On the left of a drone's nose, a red lens spreads the light of one LED and covers the heads of the screws that hold the flight camera and the camera cage, so a pilot must be able to take it off and refit it by hand, without tools. It lies in a recess 1.4 mm deep in an aluminium side plate, with the screws' heads sunk below the recess's floor; the recess spans y −78.6 to −42.6 and z 14.4 to 38.2 (y aft from the craft's middle, z from the ground); behind it the plate is 4.1 mm thick, with three windows at y −78 to −70.8, z 14.9 to 27; y −68.5 to −56.6, z 28.4 to 35.5; and y −65.4 to −53.1, z 16.2 to 22.5, the last in front of the LED. The windows' spans run to their sharp corners; rounded to 0.8 mm for the milling cutter, the most pointed corner of each ends about 2 mm short. Each window has a 0.6 mm chamfer on its inner edge, nothing may stand out beyond the plate's inner face, since the camera sits there, and 1,500 lenses are needed a year.

Fitting and removal by hand call for a part that is its own fastener. Translucent red silicone, compression moulded, stretches enough for that and also comes off its mould over undercuts.

A 1.4 mm sheet fills the recess with 0.2 mm of play all round. Three studs reach through the windows. Near its end each stud swells 0.35 mm beyond the window's edge, inside the chamfer, and it stops level with the plate's inner face. The lens buttons in, and peels off to bare the screws.

The stud in the lower rear window also leads the LED's light out to the face. Three faceted islands stand 0.6 to 1 mm proud of the outside and break up the light that spreads sideways through the sheet. They cover only about a sixth of the LED's stud, so most of its direct light leaves through plain sheet.

The part in FreeCAD (millimetres):

```python
"""Left lens."""

import math
import FreeCAD as App
import Part
from FreeCAD import Vector

CHEEK_IN, CHEEK_OUT, CHEEK_FLOOR = 11.5, 17, 15.6
LENS = [(-78.6, 20.3, 0.8), (-72.6, 14.4, 2), (-69.5, 15.6, 2), (-62, 15.8, 1), (-60.8, 16.8, 1), (-58.5, 16.8, 1), (-56, 15.6, 1), (-51.3, 15.6, 0.8),
        (-63.6, 23.3, 2.5), (-62.2, 26.9, 2), (-42.6, 32, 1), (-42.6, 38.2, 1), (-53.7, 38.2, 5), (-71.5, 32.2, 1)]
LENS_PLAY = 0.2
LENS_FACETS = [([(-77.5, 20.4), (-72.5, 15.6), (-63, 16.6), (-64.6, 26), (-71.4, 30.7)], [(-73.8, 21.5), (-71.4, 19.5), (-66.5, 19.8), (-67, 25), (-70.8, 27.5)], 0.8),
               ([(-70, 31), (-63.5, 27.4), (-57.5, 29), (-57.5, 36)], [(-65.5, 31), (-63.5, 30), (-59.5, 31), (-59.5, 33)], 0.6),
               ([(-57, 29.2), (-43.5, 32.6), (-43.5, 37.4), (-54, 37.4), (-57, 36.3)], [(-53.5, 32.3), (-47.5, 33.8), (-47.5, 35.4), (-52.5, 35.6), (-53.5, 35)], 1.0)]  # foot, table, height
LIGHT_WINDOWS = [[(-68.5, 32.4), (-60.2, 35.5), (-56.6, 28.8), (-61, 28.4), (-63.5, 31)], [(-73.9, 27), (-78, 20.3), (-72.2, 14.9), (-70.8, 16.6), (-73.9, 18.8)],
                 [(-64.2, 17.6), (-58.1, 17.6), (-56.4, 16.2), (-53.1, 16.2), (-63.2, 22.5), (-65.4, 20.4)]]  # the last reaches back to its LED, behind the camera
WINDOW_CHAMFER, LENS_BARB = 0.6, 0.35  # the lens buttons into the windows' chamfers, and peels off to bare the camera's screw
WINDOW_R = 0.8  # corners rounded for the cutter


def outline(corners, x, by):
    """A wire at x through corners (y, z, radius), rounded with arcs and grown by a distance."""
    points = [Vector(x, y, z) for y, z, r in corners]
    if sum(p.cross(q).x for p, q in zip(points, points[1:] + points[:1])) < 0:
        return outline(corners[::-1], x, by)
    ends, edges = [], []
    for before, at, after, corner in zip(points[-1:] + points, points, points[1:] + points[:1], corners):
        back, on = (before - at).normalize(), (after - at).normalize()
        inward = (back + on).normalize()
        half = back.getAngle(on) / 2
        turn = 1 if on.cross(back).x > 0 else -1  # -1 at a concave corner
        r = corner[2] + turn * by
        tip = at - inward * (turn * by / math.sin(half))
        ends.append((tip + back * (r / math.tan(half)), tip + inward * (r / math.sin(half) - r), tip + on * (r / math.tan(half))))
    for (start, middle, end), following in zip(ends, ends[1:] + ends[:1]):
        edges.append(Part.Arc(start, middle, end).toShape())
        edges.append(Part.LineSegment(end, following[0]).toShape())
    return Part.Wire(edges)


def faceted(sections):
    """A solid with flat facets through closed sections of equally many points."""
    def facet(*points):
        return Part.Face(Part.makePolygon([*points, points[0]]))

    sections = [[Vector(*p) for p in section] for section in sections]
    faces = [facet(*sections[0]), facet(*sections[-1])]
    for near, far in zip(sections, sections[1:]):
        for k in range(len(near)):
            a, b, c, d = near[k - 1], near[k], far[k], far[k - 1]
            if abs((b - a).cross(c - a).normalize().dot(d - a)) < 1e-7:
                faces.append(facet(a, b, c, d))
            elif (a - c).Length < (b - d).Length:
                faces += [facet(a, b, c), facet(a, c, d)]
            else:
                faces += [facet(a, b, d), facet(b, c, d)]
    shell = Part.Shell(faces)
    shell.sewShape()
    solid = Part.Solid(shell)
    if solid.Volume < 0:
        solid.reverse()
    return solid


def light_windows():
    return [[(*corner, WINDOW_R) for corner in window] for window in LIGHT_WINDOWS]


def make_left_lens():
    plate = Part.Face(outline(LENS, CHEEK_FLOOR, -LENS_PLAY)).extrude(Vector(CHEEK_OUT - CHEEK_FLOOR, 0, 0))
    parts = []
    neck = CHEEK_IN + WINDOW_CHAMFER
    for window in light_windows():
        sections = [outline(window, x, by) for x, by in
                    ((CHEEK_FLOOR, -LENS_PLAY / 2), (neck + LENS_PLAY / 2, -LENS_PLAY / 2), (neck - LENS_BARB, LENS_BARB), (CHEEK_IN, LENS_PLAY / 2))]
        parts.append(Part.makeLoft(sections, True, True))
    for foot, table, height in LENS_FACETS:
        parts.append(faceted([[(CHEEK_OUT, *c) for c in foot], [(CHEEK_OUT + height, *c) for c in table]]))
    return plate.multiFuse(parts).removeSplitter()


result = make_left_lens()
Part.show(result)
```
